- Carries two limit switches and their wires in the back of a vacuum stage, and comes out as one unit toward +y.
- Datum: centre of the stage's mounting face; x along, z up.
- Recess in the base: x ±94, from y 16 outward. Its wall has M3 threads at x ±85.5, z 7, 6 deep.
- Chamber plate at z 0 and rail at z 12: touch neither.
- Wheels pass beyond y 30.
- Switches: 5.8 thick, mid-plane at z 6.4; M2 screws at x ±66.75 and ±73.25, y 24.5. Each roller takes up to 8 N.
- Wire clips: M2 at x −48, 0 and 54, y 23.1, on the level that the switches stand on.
- Baked at 120 °C. 150 a year.

The switches' mid-plane fixes the floor's top at z 3.5. The underside stays at 0.5, clear of the chamber plate, so the floor is 3 mm thick. That is enough for M2 threads straight through, which trap no air. A bent sheet would need nuts or inserts at seven places, so the tray is milled from 6061-T6 bar.

It is 180 × 12 mm and leaves 4 mm at each end of the recess. A 9 mm block stands at each end, up to z 11.5, half a millimetre under the rail. The M3 screws pass through these blocks from the back, where a key can reach them. Counterbores 4.5 mm deep sink the heads inside the back face at y 28, 2 mm short of the wheels.

Between the blocks the tray is open above and behind, so the wires can be laid in and clipped before it is fitted.

The part in OpenSCAD (millimetres):

```openscad
// Switch tray. Carries both switches and their wires; with the table in the middle it slides out of the back

$fn = 96;

CLEAR_3 = 3.4;
M3_CBORE_D = 6;
BODY_W = 56;
REBATE_Y = 16;
TRAY_X = 90;
TRAY_UNDER = 0.5;
TRAY_FLOOR = 3.5;
TRAY_TOP = 11.5;
TRAY_BLOCK_L = 9;
TRAY_SCREW_Z = 7;
TRAY_CBORE_H = 4.5;
TRAY_SCREWS_X = [for (s = [-1, 1]) s * (TRAY_X - TRAY_BLOCK_L / 2)];
SWITCH_X = 70;
SWITCH_Y = 24.5;
SWITCH_PITCH = 6.5;
SWITCH_SCREWS = [for (s = [-1, 1], t = [-1, 1]) [s * SWITCH_X + t * SWITCH_PITCH / 2, SWITCH_Y]];
CLIP_X = [-48, 0, 54];
CLIP_Y = 23.1;
CLIP_SCREWS = [for (x = CLIP_X) [x, CLIP_Y]];

eps = 0.01;

// A place on a face that looks toward +y.
module from_back(x, y, z) {
    translate([x, y, z]) rotate([-90, 0, 0]) children();
}

// A rectangle between two x and two y.
module span(xs, ys) {
    translate([xs[0], ys[0]]) square([xs[1] - xs[0], ys[1] - ys[0]]);
}

// A counterbored hole, down from z = 0.
module counterbore_hole(d, cbore_d, cbore_h, depth) {
    translate([0, 0, -depth - eps]) cylinder(d = d, h = depth + 2 * eps);
    translate([0, 0, -cbore_h]) cylinder(d = cbore_d, h = cbore_h + eps);
}

ys = [REBATE_Y, BODY_W / 2];

difference() {
    translate([0, 0, TRAY_UNDER])
        linear_extrude(TRAY_TOP - TRAY_UNDER)
            span([-TRAY_X, TRAY_X], ys);

    translate([0, 0, TRAY_FLOOR])
        linear_extrude(TRAY_TOP)
            span([TRAY_BLOCK_L - TRAY_X, TRAY_X - TRAY_BLOCK_L], [ys[0] - eps, ys[1] + eps]);

    for (p = concat(SWITCH_SCREWS, CLIP_SCREWS))
        translate([p[0], p[1], TRAY_UNDER - eps])
            cylinder(d = 2, h = TRAY_FLOOR - TRAY_UNDER + 2 * eps);

    for (x = TRAY_SCREWS_X)
        from_back(x, ys[1], TRAY_SCREW_Z)
            counterbore_hole(CLEAR_3, M3_CBORE_D, TRAY_CBORE_H, ys[1] - ys[0]);
}
```
